We need the base on which a walk-behind truck's steering handle stands and swings. It sits on a spindle's 84 mm flange, with a 24.9 mm spigot 5 high and four M6 threads on a 46 mm circle, at 45° to the truck's length. Cables come up through the middle.

From the swing axis and the flange: two side cheeks stand on the base, 37 to 52 off the middle, from 28 ahead to 81 behind. They hold the handle's hinge pin 37 behind and 58 up. Under the pin, flat switches take M3 screws 15 and 23 behind, 32 off each side. The return spring's 4.5 mm leg comes down 52.5 behind and 20 off on the near side. Someone may pull the handle with 300 N at 510 up. It swings 90° each way, indoors, on 200 trucks a year.

A hard pull makes 300 × 0.51 = 153 N m at the flange. About the flange's edge, the two farther screws take about 1.1 kN each, little for M6, so the small screw circle is enough. What the base needs is depth: for the spring's leg to stand in, for blind M3 threads 9 deep under the switches, and for welding the cheeks without warping. A 20 mm plate in S235 gives all three, cut by laser and drilled.

The outline is 104 wide, flush with the cheeks' outsides, and ends 82 behind the axis, just past them. Nothing sharp may sweep past the operator, so the front corners are rounded at 26 and the back ones at 3. A front radius of 48 would start 6 ahead of the axis, and the cheeks, which run to 28 ahead, would overhang it by about 5 mm; back corners of 8 would leave them overhanging by nearly 3. At 26 the rounding starts just where the cheeks end. The model leaves out the cheeks, and their designer is asked to round their outer upright edges at 3. That takes off the sharp edges, and it brings in the back corners, which would still overhang by 0.6 if left square. The rim that is welded along the base's front edge is asked to take the same 26 mm corners, to stay flush. The middle hole is 25, which centres on the spigot and lets the cables through. The spring's hole is 5 mm, half a millimetre over the wire.

CAD program (build123d, mm):

```python
"""Tiller foot."""

import math
from build123d import *

def both(points, axis=1):
    """The points, and their mirror images in reverse order; axis is the coordinate that changes sign."""
    return [*points, *(tuple(-c if k == axis else c for k, c in enumerate(p)) for p in reversed(points))]


def grid(us, vs):
    return [(u, v) for u in us for v in vs]


def pm(*sizes):
    return [s * size for size in sizes for s in (-1, 1)]


def polar(r, degrees, at=(0, 0)):
    return at[0] + r * math.cos(math.radians(degrees)), at[1] + r * math.sin(math.radians(degrees))


def ring_of(pcd, count, start=0, at=(0, 0)):
    return [polar(pcd / 2, start + 360 * k / count, at) for k in range(count)]


def shifted(points, u, v=0):
    return [(p[0] + u, p[1] + v, *p[2:]) for p in points]


STEER_X = -750
FOOT_Z = 874
FOOT_TOP = 894
FOOT_HALF = 52
TILT_X = -713
FOOT_SIDE = both([(-FOOT_HALF - 2, FOOT_HALF, 26), (82, FOOT_HALF, 3)])  # the front rounding starts where the cheeks end, so that they don't overhang
TILT_CAM_T = 4
TILT_SWITCH_SCREWS = grid((-22, -14), (0,))
FOOT_SCREWS = ring_of(46, 4, 45)
SPRING_R = 15.5
SPRING_WIRE = 4.5
SPRING_YS = (-20, 20.5)
ARM_W = 60
TILT_SWITCH_YS = pm((ARM_W + TILT_CAM_T) / 2)
CUT = Mode.SUBTRACT
CLEAR = {3: 3.4, 4: 4.5, 5: 5.5, 6: 6.6, 8: 9, 10: 11, 12: 13.5, 16: 17.5}  # ISO 273 clearance holes


def outline(points, grow=0.0):
    """A face from corners (u, v) or (u, v, radius); grow offsets it outward."""
    corners = [Vector(p[0], p[1]) for p in points]
    around = list(zip(corners[-1:] + corners[:-1], corners, corners[1:] + corners[:1]))
    hand = math.copysign(1, sum(a.X * b.Y - b.X * a.Y for a, b, _ in around))
    bends = []
    for (a, b, c), p in zip(around, points):
        into, away = (b - a).normalized(), (c - b).normalized()
        turn = math.atan2(into.cross(away).Z, into.dot(away))
        b += Vector(into.Y + away.Y, -into.X - away.X) * (hand * grow / (1 + into.dot(away)))
        radius = max(p[2] + grow * hand * math.copysign(1, turn), 0) if len(p) > 2 and p[2] else 0
        reach = radius * math.tan(abs(turn) / 2)
        crown = b + (away - into).normalized() * radius * (1 / math.cos(turn / 2) - 1) if radius else None
        bends.append((b - into * reach, crown, b + away * reach))
    edges = []
    for (start, crown, end), following in zip(bends, bends[1:] + bends[:1]):
        if crown is not None:
            edges.append(Edge.make_three_point_arc(start, crown, end))
        if (following[0] - end).length > 1e-6:
            edges.append(Edge.make_line(end, following[0]))
    return Face(Wire(edges))


def slab(points, start, end, plane=Plane.XY, mode=Mode.ADD, grow=0.0):
    """Extrudes an outline between two depths."""
    return extrude(plane.offset(start) * outline(points, grow), end - start, dir=plane.z_dir, mode=mode)


def rounds(points, d, start, end, plane=Plane.XY, mode=Mode.ADD):
    """Round bosses at the points, between two depths."""
    extrude([plane.offset(start) * (Pos(*p) * Face(Wire.make_circle(d / 2))) for p in points], end - start, dir=plane.z_dir, mode=mode)


def holes(points, d, start=-1, end=60, plane=Plane.XY):
    rounds(points, d, start, end, plane, CUT)


def drilled(points, d, mouth, bottom, plane=Plane.XY):
    """Blind holes that end in the drill's point."""
    way = math.copysign(1, bottom - mouth)
    section = [(0, mouth - way), (d / 2, mouth - way), (d / 2, bottom), (0, bottom + way * 0.3 * d)]
    for p in points:
        at = plane.location * Pos(*p)
        revolve(at * (Plane.XZ * outline(section)), Axis(at.position, plane.z_dir), mode=CUT)


def plate(points, t, *drillings):
    """The first features of a flat plate: its outline, then (points, diameter) for each group of through holes."""
    slab(points, 0, t)
    for at, d in drillings:
        holes(at, d, -1, t + 1)


with BuildPart() as part:
    t, pin = FOOT_TOP - FOOT_Z, TILT_X - STEER_X
    plate(FOOT_SIDE, t, ([(0, 0)], 25), (FOOT_SCREWS, CLEAR[6]))
    holes([(pin + SPRING_R, SPRING_YS[0])], SPRING_WIRE + 0.5)
    drilled([p for y in TILT_SWITCH_YS for p in shifted(TILT_SWITCH_SCREWS, pin, y)], 3, t, t - 9)

result = part.part
```
